The left upper arm of a misting robot needs a backbone that joins shoulder, elbow drive and end pieces. Datum is the shoulder's axis in the arm's inner face, with x forward and z up. The shoulder's flange, 48 mm across, has a pilot 24 mm wide and 3 mm high and four M5 threads on a 36 mm circle. M4 screws hold the end pieces at x = ±45, z = 75 and -181, and the elbow servo's bracket at x = ±44, z = -102 and -154; that bracket must slide through 3 mm of height to tension a belt, set from outside. A conduit fitting M20 enters at (29, -32). A cover 160 mm wide closes the outer side to within 20.4 mm of the inner face. A sideways knock of 50 N can hit the nozzle, 495 mm below the shoulder. Twelve a year.

The knock decides the section: 50 N at 495 mm is 25 N m at the shoulder, and it bends the plate in its weak direction. A flat 160 x 3 mm plate would see about 100 MPa and whip. With a 20 mm lip along each long side it becomes a channel some thirty times stiffer, at under 40 MPa. The plate close round the flange bends more, and I'd test that.

So it is 5052 aluminium, laser-cut and bent twice, 160 mm wide and 280 mm long. The 3 mm thickness matches the pilot, which ends flush in its 24.4 mm hole and centres the arm. The lips stop 0.4 mm short of the cover.

The servo bracket's four holes are upright slots with 3 mm of travel, so the belt is tensioned with the arm closed. The fitting has a 20.5 mm hole, and the end pieces 4.5 mm ones. Tumbling takes the sharp edges off before the black powder coat.

The model, in CadQuery:

```python
"""Arm back left."""

import cadquery as cq

CLEAR = {2.5: 2.9, 3: 3.4, 4: 4.5, 5: 5.5, 6: 6.6, 8: 9, 10: 10.5}  # clearance holes by thread
SIDES = (1, -1)
JOINT_PCD = 36
JOINT_PILOT_D = 24
ELBOW_CENTRES = 122.6
SERVO_SLOT = 3
ARM_HALF = 80
BACK_R = 7
ARM_TOP = 87
ARM_BOTTOM = -193
BACK_T = 3
BACK_DEPTH = 20
ARM_SCREW_X = 45
ARM_SCREW_IN = 12
FITTING_AT = (29, -32)
FITTING_THREAD = 20
ELBOW_DROP = 267
HAT_SCREWS = (44, 26)
HAT_SPAN = (-22, 55)

INNER_FACE = "XZ"  # of an arm: x forward, y up, z toward the torso
ELBOW_SERVO_Z = ELBOW_CENTRES - ELBOW_DROP
HAT_Z = ELBOW_SERVO_Z + sum(HAT_SPAN) / 2
CAP_HOLES = [(s * ARM_SCREW_X, ARM_TOP - ARM_SCREW_IN) for s in SIDES]
BLOCK_HOLES = [(s * ARM_SCREW_X, ARM_BOTTOM + ARM_SCREW_IN) for s in SIDES]
ARM_H = ARM_TOP - ARM_BOTTOM


def make_arm_back_left():
    inside = (
        cq.Workplane("XY", origin=(0, BACK_T, ARM_BOTTOM))
        .box(2 * (ARM_HALF - BACK_T), BACK_DEPTH - BACK_T, ARM_H, centered=(True, False, False))
        .edges("|Z and <Y")
        .fillet(BACK_R - BACK_T)
    )
    back = (
        cq.Workplane("XY", origin=(0, 0, ARM_BOTTOM))
        .box(2 * ARM_HALF, BACK_DEPTH, ARM_H, centered=(True, False, False))
        .edges("|Z and <Y")
        .fillet(BACK_R)
        .cut(inside)
    )
    holes = (
        cq.Workplane(INNER_FACE)
        .circle((JOINT_PILOT_D + 0.4) / 2)
        .polarArray(JOINT_PCD / 2, 45, 360, 4)
        .circle(CLEAR[5] / 2)
        .pushPoints(CAP_HOLES + BLOCK_HOLES)
        .circle(CLEAR[4] / 2)
        .pushPoints([FITTING_AT])
        .circle((FITTING_THREAD + 0.5) / 2)
        .extrude(-BACK_T)
    )
    # the elbow's belt is tightened from outside, by sliding the servo's bracket up
    slots = (
        cq.Workplane(INNER_FACE, origin=(0, 0, HAT_Z))
        .rarray(2 * HAT_SCREWS[0], 2 * HAT_SCREWS[1], 2, 2)
        .slot2D(SERVO_SLOT + CLEAR[4], CLEAR[4], 90)
        .extrude(-BACK_T)
    )
    return back.cut(holes).cut(slots)


result = make_arm_back_left()
```
